In a cotton candy machine's chamber, the bowl stands through a painted deck, and a trim ring must finish its edge in the deck's colour. Take the bowl's axis and the deck's top as datum. The bowl is 278 mm across inside, and its flange, 334 mm across, has its upper face 34 mm up. Six M4 screws on a 314 mm circle come from above, through ring and flange and through spacers 10 mm in diameter down to the deck. The ring has to cover the bowl's bent edge and hide flange and spacers from customers, who look in from the front. A step in the deck lies 200 mm from the axis. Sugar threads touch the ring and staff wipe it daily, so it needs smooth corners. It carries only the wiping hand. One per machine, 1,200 a year.

Spinning suits a round, seamless ring at 1,200 a year: one mandrel, no weld to dress and a smooth bend for wiping. I start from 1 mm DC01 steel, since the ring lies on the bowl's flange and needs little strength of its own, and powder coat it to match the deck.

The flat top begins at a 276 mm mouth, 1 mm inside the bowl's wall all round, so the bowl's bent edge is covered. It runs out to 350 mm, where a skirt turns down. That leaves 7 mm between flange and skirt, and 25 mm to the deck's step.

The skirt is 34.5 mm high over the top and ends 0.5 mm above the deck. So the screws clamp the ring on the bowl's flange, and the skirt never lifts it. The bend has a 4 mm inside radius. Six 4.5 mm holes are drilled after spinning.

Left square, the cut edges at the mouth and at the skirt's foot could cut the wiping hand, the mouth's above all, as it stands 1 mm proud of the bowl's wall. So both are broken by 0.3 mm on both faces of the sheet before the ring is coated.

The part in FreeCAD (millimetres):

```python
"""Bowl rim, drawn upside down: z = 0 is its upper face, which lies 35 mm above the deck's top, and the skirt runs to z = 34.5. DECK_Z and RIM_Z are heights above the floor."""

import math
import FreeCAD as App
import Part
from FreeCAD import Vector

CLEAR = {3: 3.4, 4: 4.5, 5: 5.5, 6: 6.6, 8: 9}  # clearance holes by thread
DECK_Z = 565
BOWL_R = 140
RIM_R = 175
RIM_Z = 600
RIM_SCREW_R = 157
SPUN, RIM_SCREWS = 1, 6
EDGE_BREAK = 0.3  # on the cut edges at mouth and foot, which hands meet


def polar(r, count):
    return [Vector(r * math.cos(math.radians(360 * k / count)), r * math.sin(math.radians(360 * k / count)), 0) for k in range(count)]


def line(*points):
    """Straight edges through points of radius and height."""
    return Part.makePolygon([Vector(r, 0, z) for r, z in points]).Edges


RIM_LINE = [(BOWL_R - 2, SPUN), (RIM_R - SPUN, SPUN), (RIM_R - SPUN, RIM_Z - DECK_Z - 0.5)]
SPUN_R = 4  # inside radius of the bend

(mouth, _), (wall, _), (_, foot) = RIM_LINE
bend_r, bend_z = wall - SPUN_R, SPUN + SPUN_R


def bend(radius, start, end):
    """Quarter arc about the bend's centre, between two angles."""
    points = []
    for angle in (start, (start + end) / 2, end):
        a = math.radians(angle)
        points.append(Vector(bend_r + radius * math.cos(a), 0, bend_z + radius * math.sin(a)))
    return Part.Arc(*points).toShape()


# Section of the spun sheet, with the edge breaks at mouth and foot
section = line(
    (mouth + EDGE_BREAK, 0),
    (mouth, EDGE_BREAK),
    (mouth, SPUN - EDGE_BREAK),
    (mouth + EDGE_BREAK, SPUN),
    (bend_r, SPUN),
)
section.append(bend(SPUN_R, -90, 0))
section += line(
    (wall, bend_z),
    (wall, foot - EDGE_BREAK),
    (wall + EDGE_BREAK, foot),
    (RIM_R - EDGE_BREAK, foot),
    (RIM_R, foot - EDGE_BREAK),
    (RIM_R, bend_z),
)
section.append(bend(SPUN_R + SPUN, 0, -90))
section += line((bend_r, 0), (mouth + EDGE_BREAK, 0))

rim = Part.Face(Part.Wire(section)).revolve(Vector(0, 0, 0), Vector(0, 0, 1), 360)
rim = rim.cut([Part.makeCylinder(CLEAR[4] / 2, SPUN, p) for p in polar(RIM_SCREW_R, RIM_SCREWS)])

result = rim
Part.show(result)
```
